A crank is wanted for the pole shaft of a circuit breaker, a plain steel bar 14 mm thick that turns 60° each time the poles open or close. It has two jobs. As the poles close, its pin swings a sprung lever clear of the trip striker. As they open, it stops the shaft on a rubber buffer.

Sizes run from the shaft's axis, with the poles open. The pin, 6 thick and 10 long, stands 31.9 forward and 2.8 up, and moves down on closing. The buffer, 24 in diameter, has its centre 20.8 forward and 22.0 up; the crank rests against it from below.

Along the shaft, a frame plate ends at 32 from the breaker's middle, and behind the axis the case's half bearing ends at 33.5. The buffer fills 32 to 41, and the lever 40.5 to 43.5; the lever's end stays 11.7 from the shaft's axis. The lever resists most about midway through closing, with 0.73 N m at 22 mm, or 33 N; at the end it is 0.85 N m at 38 mm, or 22 N. Life is 12,500 cycles; 4,000 cranks are made a year.

The crank has to stay at its angle on a plain round bar, so it is welded on in a jig. That calls for a weldable steel, S355, the same strength class as ordinary structural parts. The flat shape is blanked, and both holes are then drilled and reamed.

The hole of 14.1 slides over the 14 mm shaft for welding. The pin's hole, 6 mm, lies 32 mm out. The 33 N on the pin hardly loads the crank. The blow on the buffer is harder, and is still to be measured. Each 1 kN of it, 20 mm out, bends the crank beside the shaft's hole with 13 N m, or 39 MPa on a section of 5 x 20 mm, against a yield point of 355 MPa. It also puts 20 N m on the weld, or about 31 MPa on a bead of 3 mm all round the shaft. The thickness of 5 mm grips half of the 10 mm pin and leaves the other half to reach across the lever. It also leaves 2.5 mm to the frame plate, 1 mm to the case's half bearing and 1 mm to the lever. A bead would strike the bearing, so the crank is welded on the lever's side only; there a bead of 3 mm ends 10 mm from the axis, and the lever's end passes it.

The outline is a hub of 22 mm that tapers straight to an eye of 13.4. The taper is set by the buffer: the upper flank just touches it in the open position, about 20 mm forward of the shaft's axis, so a flat edge meets the rubber and not a corner.

CAD program (build123d, mm):

```python
"""Cocking crank.

The origin is on the shaft's axis, in the middle of the thickness, 37 from the breaker's middle. With the poles open, +x points forward and 5 degrees up.
"""

from math import acos, atan2, cos, degrees, dist, radians, sin
from build123d import *

def polar(radius, angle, about=(0, 0)):
    return (about[0] + radius * cos(radians(angle)), about[1] + radius * sin(radians(angle)))


def heading(a, b):
    return degrees(atan2(b[1] - a[1], b[0] - a[0]))


lever_thickness = 5
shaft_d = 14
crank_radius = 26
crank_hub = 11
crank_eye = 7.5
cocking_radius = 32
cocking_pin = (6, 10)


def web(*eyes):
    """The taut outline round circles (u, v, radius), given in their order round it."""
    eyes = list(eyes)
    if sum(a[0] * b[1] - a[1] * b[0] for a, b in zip(eyes, eyes[1:] + eyes[:1])) < -1e-6:
        eyes.reverse()
    pairs = list(zip(eyes, eyes[1:] + eyes[:1]))
    normals = [heading(a, b) - degrees(acos((a[2] - b[2]) / dist(a[:2], b[:2]))) for a, b in pairs]
    with BuildSketch() as shape:
        with BuildLine():
            for (a, b), here, onward in zip(pairs, normals, normals[1:] + normals[:1]):
                Line(polar(a[2], here, a), polar(b[2], here, b))
                CenterArc(b[:2], b[2], here, (onward - here) % 360)
        make_face()
    return shape.sketch


radius = cocking_radius
thickness = lever_thickness
bore = cocking_pin[0]

with BuildPart() as crank:
    extrude(web((0, 0, crank_hub), (radius, 0, crank_hub - (crank_hub - crank_eye) * radius / crank_radius)), thickness / 2, both=True)
    Hole(shaft_d / 2 + 0.05)
    with Locations((radius, 0)):
        Hole(bore / 2)

result = crank.part
```
